A safety prop holds up a 2,000 kg scissor jack and swings on a 25 mm shaft between two arms whose inner faces are 142 mm apart; the piece wanted joins prop and shaft. The prop is a 10 mm steel plate, 138 mm wide at its root, and pushes square to the shaft with up to 61 kN. A 5 x 40 mm spring pin through the middle makes shaft and piece turn together when a hand lever gives about 8 Nm, and 600 are needed a year.

The prop's push must reach the shaft close to the arms, or the shaft would bend like a loaded beam. So I make the hub a tube that nearly fills the gap: 140 mm long, with 1 mm free at each end. The wide prop is stiff in its own plane and is welded along almost all of it.

The bore is 25 mm and the outside 32 mm. Spread over the length, 61 kN would be only 17 MPa on the shaft, but the push gathers at the hub's ends. Borne on the last 20 mm at each end it is 61 MPa, still far below the 355 MPa at which S355 yields.

S355 tube takes the weld and is bored to size. A 5 mm hole goes through both walls at the middle for the spring pin, which carries only the lever's turning moment.

The part in CadQuery (millimetres):

```python
"""Lock hub."""

import cadquery as cq

SHAFT_D = 25
SLEEVE_D = 32
SPRING_PIN = (5, 40)
ARM_T = 15
OUTER_X = 78.5

HUB_L = 2 * OUTER_X - ARM_T - 2

hub = (
    cq.Workplane("XY")
    .workplane(offset=-HUB_L / 2)
    .circle(SLEEVE_D / 2)
    .circle(SHAFT_D / 2)
    .extrude(HUB_L)
    .cut(cq.Workplane("YZ").circle(SPRING_PIN[0] / 2).extrude(SLEEVE_D, both=True))
)

result = hub
```
